A servo joint's output turns in a large ball bearing. This part closes the fixed housing in front of that bearing and gives the robot's fixed link a flat face to bolt against. Depths run from that face.
- Housing: front face at 3 mm, bearing bore 43.99 mm, outside 51 mm, in a 53 mm barrel.
- Bearing: outer race 44 mm, front face at 3.4 mm. Touch it only outside 41.4 mm diameter.
- Output: 36.6 mm across, turning, 1 mm proud of the face.
- Fixed link: six M2.5 screws on a 47.5 mm circle, from 0° every 60°, into threads in the housing.
- The housing also has M2 threads on that circle at 30, 150 and 270°; nothing may stand above the link face.
- Load: 25 N outward through the bearing's outer race.
- Dry indoor use; 2,000 a year.

The ring is turned from 6061 tube, then its holes and slots are milled and it is anodised black. It is 53 mm across, flush with the barrel, and 3 mm thick.

A 0.4 mm spigot of 43.94 mm enters the housing's bearing bore. It centres the ring and shuts in the outer race. The spigot is relieved inside to 41.4 mm, so it touches no other part of the bearing.

The 37.2 mm bore leaves 0.3 mm round the turning output, a narrow gap against dust but no seal. Six 2.8 mm holes pass the link's screws. Three more are countersunk to 4.4 mm, which brings M2 heads flush with the face. They carry the 25 N pull at about 8 N each, even before the link is bolted on. Three slots, 3 mm wide, also pass through on the same circle.

The part in FreeCAD (millimetres):

```python
"""Front ring. The link face is at z = 0, and depths from it run toward -z."""

import FreeCAD as App
import Part
from FreeCAD import Vector
from math import cos, radians, sin

BODY_D = 53
FRONT_SEAM = -3
SEAM_BREAK = 0.15
PLAY = 0.06  # the spigot's diameter is this much under the bearing's 44, which leaves 0.05 in the 43.99 bore
RING_BORE, RING_CHAMFER = 37.2, 0.5
MOUNT_R, MOUNT_HOLE = 23.75, 2.8
MOUNT_ANGLES = range(0, 360, 60)
SLOT_W, SLOT_SPAN, SLOT_ANGLES = 3, 30, (90, 210, 330)
FRONT_SCREW_ANGLES, FRONT_SINK = (30, 150, 270), 4.4
RING_SPIGOT = 0.4  # centres the ring and shuts in the output bearing's outer race
SCREW_CLEAR = 2.4
HOLE_BREAK = 0.2
OUTPUT_BEARING = (35, 44, 5)  # 6707
OUTER_RACE_D = 41.4  # shoulders stay outside this, to touch the 6707's outer race only
BEARING_FRONT = FRONT_SEAM - RING_SPIGOT
DOWN = Vector(0, 0, -1)


def polar(radius, angle):
    return Vector(radius * cos(radians(angle)), radius * sin(radians(angle)), 0)


def circle_of(radius, angles):
    return [polar(radius, angle) for angle in angles]


def section(*corners):
    """The half section of a turned piece in the XZ plane, from corners (diameter, z) or (diameter, z, chamfer)."""
    plain = [Vector(corner[0] / 2, 0, corner[1]) for corner in corners]
    points = []
    for k, (corner, at) in enumerate(zip(corners, plain)):
        sides = (plain[k - 1], plain[(k + 1) % len(plain)])
        points += [at + (side - at).normalize() * corner[2] for side in sides] if len(corner) > 2 else [at]
    return points


def upright(points):
    return Part.Face(Part.makePolygon(points + points[:1]))


FRONT_RING = section(
    (RING_BORE, 0, HOLE_BREAK), (BODY_D, 0, RING_CHAMFER), (BODY_D, FRONT_SEAM, SEAM_BREAK), (OUTPUT_BEARING[1] - PLAY, FRONT_SEAM),
    (OUTPUT_BEARING[1] - PLAY, BEARING_FRONT, SEAM_BREAK), (OUTER_RACE_D, BEARING_FRONT), (OUTER_RACE_D, FRONT_SEAM), (RING_BORE, FRONT_SEAM, HOLE_BREAK))


def ring_slot(angle):
    start, end = angle - SLOT_SPAN / 2, angle + SLOT_SPAN / 2
    inner, outer = MOUNT_R - SLOT_W / 2, MOUNT_R + SLOT_W / 2
    start_tip = polar(MOUNT_R, start) + polar(SLOT_W / 2, start - 90)
    end_tip = polar(MOUNT_R, end) + polar(SLOT_W / 2, end + 90)
    arcs = [
        Part.Arc(polar(outer, start), polar(outer, angle), polar(outer, end)),
        Part.Arc(polar(outer, end), end_tip, polar(inner, end)),
        Part.Arc(polar(inner, end), polar(inner, angle), polar(inner, start)),
        Part.Arc(polar(inner, start), start_tip, polar(outer, start)),
    ]
    return Part.Face(Part.Wire([arc.toShape() for arc in arcs]))


ring = upright(FRONT_RING).revolve(Vector(0, 0, 0), Vector(0, 0, 1), 360)
for angle in SLOT_ANGLES:
    ring = ring.cut(ring_slot(angle).extrude(Vector(0, 0, FRONT_SEAM)))
for at in circle_of(MOUNT_R, MOUNT_ANGLES):
    ring = ring.cut(Part.makeCylinder(MOUNT_HOLE / 2, -BEARING_FRONT, at, DOWN))
for at in circle_of(MOUNT_R, FRONT_SCREW_ANGLES):
    ring = ring.cut(Part.makeCylinder(SCREW_CLEAR / 2, -BEARING_FRONT, at, DOWN))
    ring = ring.cut(Part.makeCone(FRONT_SINK / 2, SCREW_CLEAR / 2, (FRONT_SINK - SCREW_CLEAR) / 2, at, DOWN))

result = ring
Part.show(result)
```
